In a robot's wrist a 25 mm spindle runs in two 6805 ball bearings with a belt pulley between them, and a ring on each side of the pulley fills the gap. The bearings' seats set their inner rings 26.5 mm apart, and the pulley is 22.5 mm wide; both sizes vary a little from one wrist to the next. A nut on the spindle clamps rings, pulley and bearings together. The inner rings are 28.8 mm across at their faces, and the housing's bore around the spacer is 33 mm. The bearings must run without play, under a 5 kg payload whose centre lies up to 200 mm off the axis. Production takes 600 a year.

Play in the bearings depends on how well the rings fill what the pulley leaves: (26.5 − 22.5) / 2 = 2 mm each. Holding housing and pulley tightly enough for that would be dear. Instead both are measured, and each pair of rings is ground to suit. Rings that just fill the gap would still leave the play that a ball bearing has of itself, some hundredths of a millimetre along the axis. A bearing loses part of it when it is pressed into the housing, so the housing is measured with both bearings in their seats: the distance between their inner rings when these are pushed lightly toward each other. The pair is ground to that distance less the pulley's width, half to each ring, and the nut then draws the play out without overloading the balls. Rings and pulley go in afterwards, through the housing's opening for the belt. A flat ring is the easiest piece in the stack to correct.

The rings are turned from free-cutting steel and parted off, then ground on both faces. The bore is 25.1 mm, so they slide over the spindle without steering it. The outside is 28.6 mm, just under the inner ring's 28.8 mm. That gives the clamping force the widest seat, 148 mm², and keeps the ring off the bearing's seal and its outer ring.

The model, in build123d:

```python
"""Spindle spacer. Each pair is ground to the measured block, pulley and bearings, so that the bearings run without play."""

from build123d import *

FRONT = (1, 0, 0)
LEFT = (0, 1, 0)
UP = (0, 0, 1)
CUT = Mode.SUBTRACT
CENTRE = [(0, 0)]
ARM_W = 80
ARM_H = 50
ARM_WALL = 4
BLOCK_PLAY = 1.5
BLOCK_Y, BLOCK_TOP = ((size - BLOCK_PLAY) / 2 - ARM_WALL for size in (ARM_W, ARM_H))
WRIST_BEARING = (25, 28.8, 37, 7)
SPINDLE_PULLEY_W = 22.5
BEARING_Z = BLOCK_TOP - WRIST_BEARING[3]
SPACER_H = BEARING_Z - SPINDLE_PULLEY_W / 2


def spots(out, level, pattern):
    """Places on a face that looks toward out; level is its coordinate, pattern gives the other two."""
    k = [abs(v) for v in out].index(1)
    return [Plane((*p[:k], level, *p[k:]), x_dir=FRONT if k else LEFT, z_dir=out).location for p in pattern]


def boss(places, d, height):
    with Locations(*places):
        Cylinder(d / 2, height, align=(Align.CENTER, Align.CENTER, Align.MIN))


def drilled(places, d, depth):
    with Locations(*places):
        Cylinder(d / 2, depth, align=(Align.CENTER, Align.CENTER, Align.MAX), mode=CUT)


height = SPACER_H

with BuildPart() as part:
    boss(spots(UP, 0, CENTRE), WRIST_BEARING[0] + 3.6, height)
    drilled(spots(UP, height, CENTRE), WRIST_BEARING[0] + 0.1, height)

result = part.part
```
